On our racing quadcopter the pilot tilts the camera by hand and locks it with one M2 screw at each side. The camera is 19 mm wide and its two side plates stand 27 mm apart, with the camera centred. Something has to fill the gap at each screw and act as the friction face.

The screw passes through the side plate and this part into the camera, and at 0.1 N m it pulls about 250 N. On the camera it meets a lug with a rounded end, 5 mm wide, centred on the screw. Together the two sides must hold 0.14 N m against tilting. Vibration is constant, and the clamp must not relax. 6,000 a year.

The gap is (27 - 19)/2 = 4 mm, so that is the length. The rest follows from friction and from keeping the clamp tight.

I choose aluminium 6061-T6, turned from bar and anodised. Nylon would be cheaper, but it creeps under a steady 250 N and the camera would droop.

The outside is 6 mm, a little over the 5 mm lug, so the whole rounded end of the lug is used. Contact runs from the 2.2 mm bore out to 2.5 mm radius, a mean friction radius of 1.9 mm. At a friction coefficient of 0.2, each side holds 250 x 0.2 x 1.9 = 95 N mm. The pair holds 0.19 N m against the 0.14 needed. The coefficient is an assumption, so the hold should be tested.

Both outer edges have a 0.3 mm chamfer, so no burr bites into the side plate as the camera turns.

CAD program (CadQuery, mm):

```python
"""Camera spacer."""

import cadquery as cq

M2_CLEAR = 2.2
LEAD_IN = 0.3
SIDE_X = 13.5
CAMERA_W = 19
CAMERA_SPACER_D, CAMERA_SPACER_L = 6, SIDE_X - CAMERA_W / 2  # each side screw clamps its plate and spacer to the camera, which locks the tilt

spacer = (
    cq.Workplane("XY")
    .circle(CAMERA_SPACER_D / 2)
    .extrude(CAMERA_SPACER_L)
    .edges("%CIRCLE")
    .chamfer(LEAD_IN)
    .faces(">Z")
    .workplane()
    .hole(M2_CLEAR)
)

result = spacer
```
